One mechanic must be able to lift off the cover over a tractor's engine, which fills a faceted opening in the rear of the hood. From the middle of the opening's rear edge, in mm forward, sideways and up in the hood's own frame, which is pitched 5° nose up, its corners are (0, ±426.5, 0), (695, ±100, 217.5) and (757, ±198, 152): a sloping middle facet and a narrow triangle down each side. Ledges take M6 screws 22 mm in from the rear edge at ±300 and 22 mm in from the front edge at ±60; the seams should look even but needn't be watertight, and 100 covers are needed a year.

The opening has three flat facets, so the lid is one sheet with two folds and no welds. It is laser-cut from 1.5 mm DC01, bent, and painted against the weather. Each side triangle folds down by about 37°. The folds run nearly the whole length and stiffen a panel that would drum if it were flat.

The area is about 0.49 m², so it weighs 0.49 × 1.5 × 7.85 = 5.8 kg, which one person lifts easily.

The edges stand about 2 mm inside the opening, for paint and for the tolerance of a welded hood. The triangles begin some 16 mm up from the rear corners, which keeps the folds out of the sharp points. Four 6.6 mm holes take the M6 screws.

CAD program (CadQuery, mm):

```python
"""Engine lid.

Drawn in the hood's frame: x forward, y left, z up, all pitched 5 degrees nose up with the hood.
The middle of the opening's rear edge lies at (-515, 0, 526).
"""

import math
import cadquery as cq

Y = cq.Vector(0, 1, 0)

BEND_R = 2  # inside radius
CLEAR = 6.6
HALF_W = 428
RAKE = 5
SKIN_T = 1.5
SKIN_Y = HALF_W - SKIN_T
BROW = cq.Vector(1169, 208, 657)
PEAK = cq.Vector(387, SKIN_Y, 526)
HIP = cq.Vector(-515, SKIN_Y, 526)
CROWN = cq.Vector(180, 100, BROW.z + (BROW.x - 180) * math.tan(math.radians(RAKE)))  # the roof is level
WING = PEAK + (CROWN - PEAK) * 0.7  # where the engine lid's seam starts
SLOPE = cq.Plane(cq.Vector(HIP.x, 0, HIP.z), cq.Vector(0, -1, 0), (CROWN - HIP).cross(Y))  # engine lid
SLOPE_L = math.hypot(CROWN.x - HIP.x, CROWN.z - HIP.z)
LID_SCREWS = {
    "rear": [(300, 22), (-300, 22)],
    "front": [(60, SLOPE_L - 22), (-60, SLOPE_L - 22)],
}

hip, crown = HIP + (CROWN - HIP) * 0.003, CROWN + (HIP - CROWN) * 0.003
wing = [HIP + (CROWN - HIP) * 0.02, crown, WING + (CROWN - WING) * 0.015 + (HIP - WING) * 0.003]

# The bend: a points out of the base, b down the wing, both square to the hinge
hinge, length = wing[0], (wing[1] - wing[0]).Length
edge = (wing[1] - wing[0]).normalized()
a = SLOPE.zDir.cross(edge).normalized()
reach = wing[2] - hinge
tip = reach.dot(edge)
drop = (reach - edge * tip).Length
b = (reach - edge * tip).normalized()
angle = a.getAngle(b)
back = BEND_R * math.tan(angle / 2)
root = (tip * back / drop, length + (tip - length) * back / drop)

# Base sheet, set back from both hinges
inset = back / a.y
rear_y, front_y = hip.y - inset, crown.y - inset
base = (
    cq.Workplane(SLOPE)
    .polyline([
        (-rear_y, SLOPE_L * 0.003),
        (rear_y, SLOPE_L * 0.003),
        (front_y, SLOPE_L * 0.997),
        (-front_y, SLOPE_L * 0.997),
    ])
    .close()
    .extrude(SKIN_T)
)

# Left wing and its bend
flange = (
    cq.Workplane(cq.Plane(hinge, edge, edge.cross(b)))
    .polyline([(root[0], back), (root[1], back), (tip, drop)])
    .close()
    .extrude(SKIN_T)
)
bend = (
    cq.Workplane(cq.Plane(hinge - a * back + edge * root[0], edge, a * -1))
    .rect(root[1] - root[0], SKIN_T, centered=False)
    .revolve(math.degrees(angle), (0, -BEND_R), (-1, -BEND_R))
)

screws = (
    cq.Workplane(SLOPE)
    .pushPoints(LID_SCREWS["rear"] + LID_SCREWS["front"])
    .circle(CLEAR / 2)
    .extrude(20, both=True)
)

lid = (
    base.union(bend)
    .union(flange)
    .union(bend.mirror("XZ"))
    .union(flange.mirror("XZ"))
    .cut(screws)
)

result = lid
```
